- Pushes a soldered copper bridge off its pads when the joint melts at 138 °C, and moves a flag.
- Datum: X from the product's middle (it trips towards minus X), Y from its channel's centre, Z from the product's back face.
- The bridge is 4.6 long, 1.6 wide and 1.8 high, centred at X -9.1 on a board at Z 2.7.
- Channel: 4.1 wide, front wall at Z 5.4.
- Spring: 1.9 mm inside, axis at Z 4.05, from X -2.7 to a wall at X 8.3, free length 21. It gives 1.7 N, and 1.0 N after the 4 mm trip.
- The flag waits at X -13.2.
- A rib at Z 4.75 to 5.4 ends at X -8.1 and must stop the trip.
- For assembly, a 1.2 mm pin through the board at X -4.2 draws the slider back 0.5.
- 200,000 a year; V-0.

The slider sits against a joint at 138 °C under constant spring load, so it is moulded in glass-filled PBT V-0, which stays stiff there.

It is a frame round the bridge. The end of its window at X -6.8 bears on the bridge. The window is 5.6 mm long, 1 mm more than the bridge, so that the bridge can enter while the slider is held back. It is 2.2 mm wide, and leaves side bars of 0.85 mm in a 3.9 mm wide body.

The frame stops at Z 4.6 and passes under the rib. Only the heel rises to Z 5.25, and its front face, at X -4.1, meets the rib after 4 mm. The cocking pin pushes on the same face, through a second window.

A spring 21 mm long and 2.4 mm across would bow, so a 1.5 mm rod, 9 mm long, runs inside it. The nose, at X -13.2, touches the flag from the start.

The model, in CadQuery:

```python
"""Trip slider. A frame with a window for the bridge and one for the cocking pin, and a rod that keeps the spring straight"""

import cadquery as cq

WIDTH = 6.2
SKIN = 0.8
INNER = WIDTH - SKIN
BOARD_Z = 1.7
BOARD_T = 1
DECK = BOARD_Z + BOARD_T
COCK = 0.5
NOSE_X = -13.2
HEEL_X = -2.7
HEEL_L = 1.4
SLIDER_W = 3.9
SLIDER_TOP = 4.6
ROD_D = 1.5
ROD_L = 9
RUN_LOW, RUN_HIGH, SPRING_Z = DECK + 0.1, INNER - 0.15, (DECK + INNER) / 2
BRIDGE_X = -9.1
BRIDGE_L = 4.6
BRIDGE_W = 1.6


def block(x0, x1, width, top):
    """A block from one X to another, centred on Y, from the underside of the slider up to top."""
    return cq.Workplane("XY", origin=(x0, 0, RUN_LOW)).box(
        x1 - x0, width, top - RUN_LOW, centered=(False, True, False)
    )


window, push = BRIDGE_W / 2 + 0.3, BRIDGE_X + BRIDGE_L / 2

slider = (
    block(NOSE_X, HEEL_X, SLIDER_W, SLIDER_TOP)
    .cut(block(push - BRIDGE_L - 2 * COCK, push, 2 * window, SLIDER_TOP))
    .faces("<Z")
    .wires(cq.selectors.LengthNthSelector(0))
    .edges()
    .chamfer(0.3)
)
slider = slider.union(block(HEEL_X - HEEL_L, HEEL_X, SLIDER_W, RUN_HIGH))
slider = slider.cut(block(push + 1, HEEL_X - HEEL_L, 2 * window, RUN_HIGH))

rod = cq.Workplane("YZ", origin=(HEEL_X, 0, SPRING_Z)).circle(ROD_D / 2).extrude(ROD_L)

result = slider.union(rod)
```
